A lift-off weather cover for the robot's middle, 100 a year. Lengths run back from the mast's axis, heights from the ground.

- End frames at -122 and 496: 588 wide, 722 high, flat tops 539 and 497 wide, shoulders falling at 48°. Foam between needs 2 mm.
- Deck rim, 592 across: M5 threads at -72, 188, 448, height 457.
- Mast: a 160 mm upstand pierces the roof.
- Two warning lights, 0.3 kg, at 310, 120 off centre: 16 mm lead grommet, M5 threads 60 either side.
- Hatch plates, 460 × 168, on both sides at 173, height 562. Standoffs, 7.1 across: 0, ±109.5, ±219 along by ±73, and ±219 by 0.
- Fan air leaves through the shoulders between 325 and 480: 6,000 mm² in all. Gutters beneath drain through the sides at five places, 35 apart about 403, floor at 649.

One skin without seams keeps jets out best, so I cut a single blank of 2 mm 5052-H32, bend it from the lips inward and powder coat it.

- **Section:** 596 wide and 726 high, which leaves the foam its 2 mm over both frames. The 48° bevels widen toward the rear, as the frames do. At 644 long it overhangs both seals.
- **Lower edges:** turned out into lips, 32 mm wide in front and 14 at the rear, to stiffen the long free sides.
- **Air:** five slots of 14 × 46 in each bevel give 6,360 mm² together. Below them, five 22 × 5 slots a side drain the gutters. The lower bend sets the vents' length: at 50 long, the two foremost in each bevel would end 3 and 5 mm short of it, where this sheet wants 6, and bending would pull them out of shape. At 46 the nearest ends 7 mm short.
- **Hatches:** openings of 416 × 124 leave 22 mm of land under each plate, with twelve 7.1 mm holes for the standoffs.
- **Roof:** a 161 mm hole clears the upstand. Each light has a 16 mm lead hole and two 5.5 mm screw holes.
- **Fixing:** three 5.5 mm holes a side meet the deck rim.

The part in CadQuery (millimetres):

```python
"""Main cover. The origin is on the ground, 88 behind the mast's axis, and +y runs to the rear."""

import math
import cadquery as cq

COVER_T, COVER_X, COVER_Z, COVER_Y = 2, 298, 726, (-226, 418)
COVER_TOP_X, BEVEL, LIP_Z, LIP_X, LIP_TAB = (272, 250), 48, 437, (330, 312), 16
COVER_BOLTS_Y, COVER_BOLT_Z = (-160, 100, 360), 457
VENTS, VENT_Y, VENT_PITCH, VENT_W, VENT_L = 5, 245, 35, 14, 46  # the foremost vents end 7 short of the lower bend, which wants 6
WEEP_Z, WEEP_L, WEEP_H = 649, 22, 5  # 530 mm2 a side: with 43 mm of water in the gutter they pass 17 l/min, and an IPX5 jet brings 12.5
HATCH_AT, HATCH_W, HATCH_H, HATCH_LAP = (85, 562), 460, 168, 22
STANDOFF_D = 7.1
BEACON_AT = (120, 222)
BEACON_BOLT = 60
BEACON_WAY = 16
MAST_Y = -88
UPSTAND_R = 80
CLEAR = {2: 2.4, 3: 3.4, 4: 4.5, 5: 5.5, 6: 6.6, 8: 9, 10: 10.5}
SIDES = (-1, 1)

# places on the sides are (y, z), and those on the top (x, y)
COVER_HOLES = [(y, COVER_BOLT_Z) for y in COVER_BOLTS_Y]
HATCH_BOLTS = [(k * (HATCH_W - HATCH_LAP) / 4, s * (HATCH_H - HATCH_LAP) / 2) for k in range(-2, 3) for s in (-1, 0, 1) if s or abs(k) == 2]
HATCH_HOLES = [(HATCH_AT[0] + y, HATCH_AT[1] + z) for y, z in HATCH_BOLTS]
BEACONS = [(s * BEACON_AT[0], BEACON_AT[1]) for s in SIDES]
BEACON_HOLES = [(x + s * BEACON_BOLT, y) for x, y in BEACONS for s in SIDES]


def mirrored(half):
    return half + [(-x, y) for x, y in half[::-1]]


def rounded(places, width, height, r):
    """Rectangles with rounded corners."""
    return cq.Sketch().push(places).rect(width, height).reset().vertices().fillet(r)


def bevel_plane(side):
    """One of the cover's two bevels: x runs to the rear along its upper edge, z outward."""
    a, b = [cq.Vector(side * x, y, COVER_Z) for x, y in zip(COVER_TOP_X, COVER_Y)]
    slope = cq.Vector(side, 0, -math.tan(math.radians(BEVEL)))
    return cq.Plane(origin=a, xDir=b - a, normal=(b - a).cross(slope) * -side)


def cover_room(inset):
    room = (
        cq.Workplane("XY")
        .box(2 * (COVER_X - inset), 800, COVER_Z - LIP_Z - 40, centered=(True, True, False))
        .translate((0, sum(COVER_Y) / 2, LIP_Z + 40 - inset))
    )
    for side in SIDES:
        room = room.cut(cq.Workplane(bevel_plane(side)).workplane(offset=-inset).rect(2000, 400).extrude(100))
    return room.edges().filter(lambda e: e.Length() > 700 and e.Center().z > 600).fillet(2 * COVER_T - inset)


front, rear = COVER_Y
inner, tab_x = COVER_X - COVER_T, COVER_X + 10
lip_top = LIP_Z + COVER_T

lip = (
    cq.Workplane("XZ", origin=(0, rear, 0))
    .polyline([
        (inner, LIP_Z + 45), (inner, LIP_Z), (LIP_X[0], LIP_Z),
        (LIP_X[0], lip_top), (COVER_X, lip_top), (COVER_X, LIP_Z + 45),
    ])
    .close()
    .extrude(rear - front)
    .edges(cq.selectors.NearestToPointSelector((inner, (front + rear) / 2, LIP_Z)))
    .fillet(2 * COVER_T)
    .edges(cq.selectors.NearestToPointSelector((COVER_X, (front + rear) / 2, lip_top)))
    .fillet(COVER_T)
)

plan = (
    cq.Workplane("XY")
    .polyline(mirrored([
        (tab_x - 3, front), (tab_x - 3, front + 8), (tab_x, front + 8), (tab_x, front + 4),
        (LIP_X[0], front + 4), (LIP_X[0], front + 30), (LIP_X[1], rear),
    ]))
    .close()
    .extrude(COVER_Z + 1)
    .edges("|Z")
    .filter(lambda e: abs(e.Center().y - (front + 8)) < 0.1)
    .fillet(1)
)

tab_middle = (tab_x + LIP_X[0]) / 2
tab = (
    cq.Workplane("YZ", origin=(tab_x, 0, 0))
    .polyline([
        (front + 6, lip_top), (front, lip_top), (front, lip_top - LIP_TAB),
        (front + COVER_T, lip_top - LIP_TAB), (front + COVER_T, LIP_Z), (front + 6, LIP_Z),
    ])
    .close()
    .extrude(LIP_X[0] - tab_x)
    .edges(cq.selectors.NearestToPointSelector((tab_middle, front, lip_top)))
    .fillet(2 * COVER_T)
    .edges(cq.selectors.NearestToPointSelector((tab_middle, front + COVER_T, LIP_Z)))
    .fillet(COVER_T)
)

cover = (
    cover_room(0)
    .cut(cover_room(COVER_T))
    .union(lip)
    .union(lip.mirror("YZ"))
    .intersect(plan)
    .union(tab)
    .union(tab.mirror("YZ"))
)

# vents in the bevels
for s in SIDES:
    vents = rounded([(VENT_Y - front + k * VENT_PITCH, -s * (VENT_L / 2 + 8)) for k in range(VENTS)], VENT_W, VENT_L, 3)
    cover = cover.cut(cq.Workplane(bevel_plane(s)).placeSketch(vents).extrude(-COVER_T - 1))

# the slots in the cover's sides by which the gutters drain, and the hatches
weeps = rounded([(VENT_Y + k * VENT_PITCH, WEEP_Z + WEEP_H / 2) for k in range(VENTS)], WEEP_L, WEEP_H, 2)
hatch = rounded([HATCH_AT], HATCH_W - 2 * HATCH_LAP, HATCH_H - 2 * HATCH_LAP, 12)
for openings in (weeps, hatch):
    cover = cover.cut(cq.Workplane("YZ").placeSketch(openings).extrude(COVER_X + 1, both=True))

# holes through both sides
for places, d in ((COVER_HOLES, CLEAR[5]), (HATCH_HOLES, STANDOFF_D)):
    cover = cover.cut(cq.Workplane("YZ").pushPoints(places).circle(d / 2).extrude(COVER_X + 1, both=True))

# holes in the top
for places, d in (([(0, MAST_Y)], 2 * UPSTAND_R + 1), (BEACONS, BEACON_WAY), (BEACON_HOLES, CLEAR[5])):
    cover = cover.cut(cq.Workplane("XY", origin=(0, 0, COVER_Z)).pushPoints(places).circle(d / 2).extrude(-COVER_T - 1))

result = cover
```
